This joint hangs a spray rod from a drone's arm, lets it swing up 180 degrees for folding, and passes the liquid into it. Datum: the pivot's axis, at the rod's centre line, with the rod hanging.

- Pivot: an M5 screw along the axis, into a boss on the arm whose face lies 10 mm from the datum; a 1 mm nylon washer goes between.
- Stop: a curved wall on the boss, inside radius 11.2 mm, ends 8.2 mm to one side of the rod's centre line. The part must rest against it both hanging and raised.
- Rod: 14 mm tube, its upper end 24 mm below the datum.
- Supply: an M8 elbow with a 6 mm stud and a 12 mm hexagon, on the side away from the arm, parallel to the pivot.
- Liquid at 3.5 bar; rod, branches and nozzles weigh about 0.15 kg.
- Farm chemicals, rain and sun. 8,000 a year.

Pivot, inlet and pipe socket meet within 44 mm, so one PA6-GF30 moulding replaces a bracket and a fitting.

The barrel is 22 mm across, just inside the stop wall, and 18 mm wide, which fills the 9 mm between datum and washer. Ring-shaped recesses from both sides leave a 3 mm web and walls of about 2.6 mm, so the barrel has no thick lump. Below it a 16.4 mm round neck meets the wall's edge at 8.2 mm in both end positions.

The elbow enters 18 mm below the pivot, through a boss that is drilled and tapped M8. It opens into a 9 mm square passage to the rod.

The rod is bonded into a seat 14.2 mm wide and 20 mm deep. At 3.5 bar the liquid pushes it out with 54 N. Over 880 mm2 of bond that is 0.06 MPa.

The part in FreeCAD (millimetres):

```python
"""Rod knuckle."""

import math
import FreeCAD as App
import Part
from FreeCAD import Vector

DRAFT = 1
SLIDE_DRAFT = 0.6
GLUE = 0.2  # play of a bonded seat
ROD_D = 14
KNUCKLE_D, KNUCKLE_W, KNUCKLE_NECK, KNUCKLE_SEAT, KNUCKLE_L, INLET_Z, INLET_FACE = 22, 18, 16.4, 24, 44, -18, 13
Y = Vector(0, 1, 0)


def taper(height, draft=DRAFT):
    return abs(height) * math.tan(math.radians(draft))


def outline(size, z, r):
    """A square about the Z axis with corners of radius r."""
    c = size / 2 - r
    centres = [Vector(c, c, z), Vector(-c, c, z), Vector(-c, -c, z), Vector(c, -c, z)]
    outward = [Vector(r, 0, 0), Vector(0, r, 0), Vector(-r, 0, 0), Vector(0, -r, 0)]
    edges = []
    for k in range(4):
        n = (k + 1) % 4
        edges.append(Part.makeCircle(r, centres[k], Vector(0, 0, 1), 90 * k, 90 * (k + 1)))
        edges.append(Part.makeLine(centres[k] + outward[n], centres[n] + outward[n]))
    return Part.Wire(edges)


def knuckle_passage():
    height = KNUCKLE_SEAT - 12
    by = taper(height)
    return Part.makeLoft([outline(9, -KNUCKLE_SEAT, 1), outline(9 - 2 * by, -12, 1 - by)], True, True)


def make_rod_knuckle():
    """Swings about Y. The elbow's port feeds the rod, which is the pipe to the nozzles."""
    neck_r = KNUCKLE_NECK / 2
    sleeve_r = ROD_D / 2 + 2.5
    seat_r = (ROD_D + GLUE) / 2
    lead = 0.5
    half = KNUCKLE_W / 2
    end = Vector(0, 0, -KNUCKLE_L)
    inlet = Vector(0, 0, INLET_Z)

    bodies = [Part.makeCone(KNUCKLE_D / 2, KNUCKLE_D / 2 - taper(half), half, Vector(), Y * s) for s in (-1, 1)]
    bodies += [
        Part.makeCylinder(neck_r, KNUCKLE_SEAT - 4 - 7, Vector(0, 0, -KNUCKLE_SEAT + 4)),
        Part.makeCone(sleeve_r, neck_r, 3, Vector(0, 0, -KNUCKLE_SEAT + 1)),
        Part.makeCylinder(sleeve_r, KNUCKLE_L - KNUCKLE_SEAT + 1, end),
        Part.makeCone(12.5 / 2 + taper(INLET_FACE), 12.5 / 2, INLET_FACE, inlet, Y),
    ]
    knuckle = bodies[0].multiFuse(bodies[1:]).removeSplitter()

    for s in (-1, 1):
        floor = Vector(0, s * 1.5, 0)
        groove = Part.makeCone(8.2, 8.4, 8.5, floor, Y * s).cut(Part.makeCone(5.4, 5.2, 8.5, floor, Y * s))
        knuckle = knuckle.cut(groove)
        knuckle = knuckle.cut(Part.makeCone(2.6, 2.6 + taper(10, SLIDE_DRAFT), 10, Vector(), Y * s))

    knuckle = knuckle.cut(Part.makeCylinder(seat_r, KNUCKLE_L - KNUCKLE_SEAT, end))
    knuckle = knuckle.cut(Part.makeCone(seat_r + lead, seat_r, lead, end))
    knuckle = knuckle.cut(knuckle_passage())
    knuckle = knuckle.cut(Part.makeCylinder(8 / 2, INLET_FACE, inlet, Y))
    return knuckle.removeSplitter()


result = make_rod_knuckle()
Part.show(result)
```
